Design the nut that clamps a cup grinding wheel on its hub. It works down inside the cup: the rim can stand 36 mm beyond the face that the nut bears on, and the cup's floor may be only 48 mm across.

That face is a steel washer, 42 mm outside, with a 20.2 mm hole. The hub's thread, M20x1.5, sticks out 10 mm beyond it. A screw head in the hub's end must stay reachable through the nut.

Seen from the nut's side, the hub turns anticlockwise at 5,180 rpm. Grinding drags on the rim with 12 N at a 50 mm radius. Users undo the nut with a simple hand tool whenever a wheel is worn out, among dry abrasive dust. One nut per machine makes 1,000 a year.

No spanner gets at this nut from the side, as it lies 28 mm or more below the rim of a deep cup. It is therefore round and is turned from the front, by a pin spanner in two 4 mm holes.

The holes are 28 mm apart. That puts them midway between thread and rim of the 36 mm nut, with 2 mm of metal on either side. They are 5 mm deep in a thickness of 8, so the clamping face stays whole. The nut leaves 2 mm of the hub's thread showing.

The load is light. The drag gives 12 N x 50 mm = 0.6 N m. At a friction of 0.15 and a mean radius of 14 mm, about 290 N of clamping holds that, so free-cutting steel will do. It is turned from bar with the thread square to the clamping face, so that it presses evenly.

The thread is right-handed: with the hub turning anticlockwise, starting and grinding both tighten the nut.

The model, in CadQuery:

```python
"""Wheel nut."""

import cadquery as cq

WHEEL_BORE = 20
WHEEL_NUT_T = 8
WHEEL_SPANNER_D = 4

outside = 36
edge = 0.8
lead = 0.3

r = outside / 2
bore_r = WHEEL_BORE / 2

# A ring with its outer edges broken and a lead-in at both ends of the bore.
nut = (
    cq.Workplane("XZ")
    .polyline(
        [
            (bore_r + lead, 0),
            (r - edge, 0),
            (r, edge),
            (r, WHEEL_NUT_T - edge),
            (r - edge, WHEEL_NUT_T),
            (bore_r + lead, WHEEL_NUT_T),
            (bore_r, WHEEL_NUT_T - lead),
            (bore_r, lead),
        ]
    )
    .close()
    .revolve(360, (0, 0), (0, 1))
)

# Blind holes for the pin spanner.
nut = (
    nut.faces(">Z")
    .workplane(origin=(0, 0, WHEEL_NUT_T))
    .pushPoints([(-14, 0), (14, 0)])
    .hole(WHEEL_SPANNER_D, 5)
)

result = nut
```
